- Where each landing leg leaves a spraying drone's body, the floor has a large open hole. This part keeps mist that enters there out of the electronics.
- Datum: the hole's centre, on the floor's inner face.
- Floor: formed plastic, 2 mm thick, with a 50 mm hole.
- Above it, 12 mm away, is a flat metal plate. Apart from the screw holes for the leg's socket, it has no openings within 37 mm of the centre.
- The leg's sloping metal socket is screwed up against that plate through the hole. Between floor and plate it stays within 24.1 mm of the centre.
- The floor is put on from below with the seal already in place, and may be a millimetre out in height.
- Carries no load. Damp, dust, farm chemicals.
- Four per drone, 800 a year.

The gap to close is 12 mm high and not accurate, so I use a plain foam ring that is squeezed between floor and plate. At 16 mm free height it is squeezed by a quarter, and it still touches if the floor sits a millimetre low.

The bore is 52 mm. That leaves 1.9 mm round the socket, which can then be fitted without dragging the foam, and sets the ring 1 mm back from the edge of the floor's hole. The outside is 68 mm, so the wall is 8 mm thick, half its height, and stands upright while it is squeezed. It also stays 3 mm inside the plate's solid area.

The ring is die cut from 16 mm sheet and glued to the floor, so that it comes away with the floor in service. Water can still reach the inside of the ring, but it runs back out through the hole.

The model, in FreeCAD:

```python
"""Leg seal."""

import FreeCAD as App
import Part
from FreeCAD import Vector

LEG_SEAL = (52, 68, 16)

inside, outside, high = LEG_SEAL
seal = Part.makeCylinder(outside / 2, high).cut(Part.makeCylinder(inside / 2, high))

result = seal
Part.show(result)
```
